A triple mains outlet has nine spring contacts standing loose in its back. This part shuts them in and takes the push when a plug goes home: up to 60 N on one outlet, which may be an end one. Datum: centre of the face against the outlet moulding, x along the row.

The moulding has 3 mm nylon posts at x = 0 and ±24, y = ±13.9, which are headed over behind this part to 5 mm. It also has tongues 7.5 x 0.7 mm, 1 mm high, at the same x and y = ±3.7; they lengthen the surface path between poles. The contacts' tails, 4.8 x 0.6 mm, must all pass through. At each outlet they stand at (2, -8.8), (-2, 1.8) and (2, 8.8) from its centre.

Insulating film leaves 35 mm of width. The tails are soldered 5.5 mm behind this part, which may heat them to 165 °C here. 230 V; 100,000 a year.

With 60 N between posts 27.8 mm apart, the plate bends with up to 417 N·mm. At an end outlet about 15.6 mm of width is left beside a tail's passage, so 2.5 mm of thickness gives about 26 MPa. Glass-filled V0 nylon 6 carries that and stays stiff. It melts at 220 °C, above the expected soldering heat, though the first parts must prove it.

The outline is 68 x 33 mm, which covers the 5 mm post heads and leaves 1 mm a side to the film. The passages are 5.4 x 1.0 mm, with a 0.5 mm funnel on the contact side, so that nine tails find their way in one press. The post holes are 3.2 mm.

Six grooves, 1.25 mm deep, take the tongues with 0.25 mm of play all round. The tongues then never hold the plate off the moulding. All features run straight through or open to one face, so a simple two-plate mould makes it.

The part in FreeCAD (millimetres):

```python
"""Retainer. Its face, z = 0, lies on the body's back and shuts the contacts in; funnels catch their tails."""

import math

import FreeCAD as App
import Part
from FreeCAD import Vector

POLE_PITCH, EARTH_OFFSET = 14, 4
POLES = [(EARTH_OFFSET / 2, -POLE_PITCH / 2), (-EARTH_OFFSET / 2, 0), (EARTH_OFFSET / 2, POLE_PITCH / 2)]
LEAF_T = 0.6
CHANNEL_W = 4.2
TAIL_W = 4.8
TAIL_Y = (CHANNEL_W - LEAF_T) / 2
CONTACT_TURNS = (180, 0, 0)  # line and neutral have their tails outward
OUTLET_PITCH = 24
CORNER_R = 1
DRAFT = 0.5
POST_Y = 13.9
POST_HOLE = 3.2
TONGUE_Y, TONGUE_L, TONGUE_T, TONGUE_H = 3.7, 7.5, 0.7, 1  # the walls between the poles run on into the retainer, for creepage
OUTLET_XS = (-OUTLET_PITCH, 0, OUTLET_PITCH)
POSTS = [(x, side * POST_Y) for x in OUTLET_XS for side in (-1, 1)]
TONGUES = [(x, side * TONGUE_Y) for x in OUTLET_XS for side in (-1, 1)]
RETAINER_L, RETAINER_W, RETAINER_T = 68, 33, 2.5
PASSAGE, FUNNEL = (TAIL_W + 0.6, LEAF_T + 0.4), 0.5
GROOVE_PLAY = 0.25

Z_AXIS = Vector(0, 0, 1)


def contact_places(xs=OUTLET_XS):
    return [
        App.Placement(Vector(x + px, py, 0), App.Rotation(Z_AXIS, turn))
        for x in xs
        for (px, py), turn in zip(POLES, CONTACT_TURNS)
    ]


def tapered_groove(length, width, depth):
    """Round-ended groove, centred on the origin, from z = 0 down, narrowing by DRAFT."""
    top_r = width / 2
    floor_r = top_r - depth * math.tan(math.radians(DRAFT))
    end_x = length / 2 - top_r
    section = Part.makePolygon([
        Vector(-end_x, -top_r, 0),
        Vector(-end_x, top_r, 0),
        Vector(-end_x, floor_r, -depth),
        Vector(-end_x, -floor_r, -depth),
        Vector(-end_x, -top_r, 0),
    ])
    middle = Part.Face(section).extrude(Vector(2 * end_x, 0, 0))
    end = Part.makeCone(floor_r, top_r, depth, Vector(0, 0, -depth), Z_AXIS, 180)
    end = end.rotated(Vector(), Z_AXIS, -90).translated(Vector(end_x, 0, 0))
    return middle.fuse([end, end.rotated(Vector(), Z_AXIS, 180)]).removeSplitter()


retainer = Part.makeBox(
    RETAINER_L, RETAINER_W, RETAINER_T, Vector(-RETAINER_L / 2, -RETAINER_W / 2, -RETAINER_T)
)
corners = [edge for edge in retainer.Edges if edge.BoundBox.ZLength > RETAINER_T / 2]
retainer = retainer.makeFillet(CORNER_R, corners)

passage = Part.makeBox(*PASSAGE, RETAINER_T, Vector(-PASSAGE[0] / 2, -PASSAGE[1] / 2, -RETAINER_T))
holes = [passage.translated(place.multVec(Vector(0, TAIL_Y, 0))) for place in contact_places()]
holes += [Part.makeCylinder(POST_HOLE / 2, RETAINER_T, Vector(x, y, -RETAINER_T)) for x, y in POSTS]
retainer = retainer.cut(holes)

face = max(retainer.Faces, key=lambda f: f.CenterOfMass.z)
hole_edges = [edge for wire in face.Wires if not wire.isSame(face.OuterWire) for edge in wire.Edges]
retainer = retainer.makeChamfer(FUNNEL, hole_edges)

# grooves for the body's tongues
groove = tapered_groove(TONGUE_L + 2 * GROOVE_PLAY, TONGUE_T + 2 * GROOVE_PLAY, TONGUE_H + GROOVE_PLAY)
retainer = retainer.cut([groove.translated(Vector(x, y, 0)) for x, y in TONGUES])

result = retainer
Part.show(result)
```
